When a plug-in meter is pushed home in its wall box, its base needs a firm, earthed rest on each side. Design that rest; the same part serves left and right. Distances are in mm, outward and up or down from the meter's axis, and forward from the box's back.

- Meter: round base rim, 176 across; its rear must rest 102.8 forward.
- Box: flat pad of galvanised steel, painted, 7.5 forward, with one M5 thread 57.5 out, level with the axis.
- Insulating block: its side is 48.9 out. A recess in its base, 12.8 wide and 4 high, runs in to 44.0 out.
- Live screw heads: 14.5 across, 58.1 out and 58.1 above and below the axis, rising to 88.5 forward. Keep 9.5 of air.

The contacts take the push of plugging in. Allow for a 50 N sideways knock at the seat. The box is outdoors and damp. Quantity: 200,000 a year.

One bent wire can be seat, legs and feet at once, and it leaves the space around the live terminals open. I use 3.5 mm spring steel, zinc plated.

The seat follows the rim: an arc of 81 radius over 30°, then straight ends. Its centre line stays inside the rim's 88 radius and lies 101 forward, so the wire's front is at 102.8.

The legs stand 70 out, beyond the live screw heads, whose edges reach 65.3. They rise 32 apart and then spread to the ends of the seat, which gives the meter a wide rest on a narrow foot.

A 50 N knock puts 25 N on each leg: 25 x 91.7/4.21 = 545 MPa at the foot. Spring wire stands that; soft wire would stay bent.

Both ends return as toes with 5.3 between them. One M5 screw passes there, and a wide washer clamps both toes to the pad. Paint lies under the toes, so the washer and screw earth the wire, and the M5 thread must be kept free of paint. The toe tips lie in the block's recess. The tightest bends have a centre-line radius of 5.25, or 1.5 wire diameters.

The model, in FreeCAD:

```python
"""Meter support."""

import FreeCAD as App
import Part
from FreeCAD import Vector
from math import cos, radians, sin, tan

T = 1.52
PAD_RISE = 6
PAD = T + PAD_RISE
WIRE_D, WIRE_BEND = 3.5, 7
SEAT_R, SEAT_LEVEL, SEAT_ANGLE, SEAT_RUN_OUT = 81, 101, 15, 32  # the earthed legs stand outboard of the live lug screws
LEG_AT, KNEE_LEVEL, KNEE_R = 16, 71, 35
TOE_AT = 4.4
TOE_END = 44.5
TOE_BEND = 5.25


def toward(point, length, angle):
    return point[0] + length * cos(radians(angle)), point[1] + length * sin(radians(angle))


def support_path():
    """About the meter's axis: toe, foot, leg, knee, then the arc that the meter's base sits on, and back."""
    corner = toward(toward((0, 0), SEAT_R, SEAT_ANGLE), SEAT_RUN_OUT, SEAT_ANGLE + 90)
    foot = PAD + WIRE_D / 2
    half = [(TOE_END, TOE_AT, foot), (corner[0], TOE_AT, foot), (corner[0], LEG_AT, foot), (corner[0], LEG_AT, KNEE_LEVEL), (*corner, SEAT_LEVEL)]
    radii = [TOE_BEND, TOE_BEND, KNEE_R, WIRE_BEND]
    return half + [(SEAT_R / cos(radians(SEAT_ANGLE)), 0, SEAT_LEVEL)] + [(x, -y, z) for x, y, z in half[::-1]], radii + [SEAT_R] + radii[::-1]


def fillet_polyline(points, radii):
    """A wire of straight runs through the points, with a tangent arc at each inner point."""
    points = [Vector(*p) for p in points]
    edges = []
    start = points[0]
    for before, point, after, radius in zip(points, points[1:], points[2:], radii):
        back = (before - point).normalize()
        ahead = (after - point).normalize()
        half_angle = back.getAngle(ahead) / 2
        inward = (back + ahead).normalize()
        run = radius / tan(half_angle)
        arc_start = point + back * run
        arc_middle = point + inward * (radius / sin(half_angle) - radius)
        arc_end = point + ahead * run
        edges.append(Part.LineSegment(start, arc_start).toShape())
        edges.append(Part.Arc(arc_start, arc_middle, arc_end).toShape())
        start = arc_end
    edges.append(Part.LineSegment(start, points[-1]).toShape())
    return Part.Wire(edges)


points, radii = support_path()
path = fillet_polyline(points, radii)
profile = Part.Wire([Part.makeCircle(WIRE_D / 2, Vector(*points[0]), Vector(1, 0, 0))])
support = path.makePipeShell([profile], True, False)

result = support
Part.show(result)
```
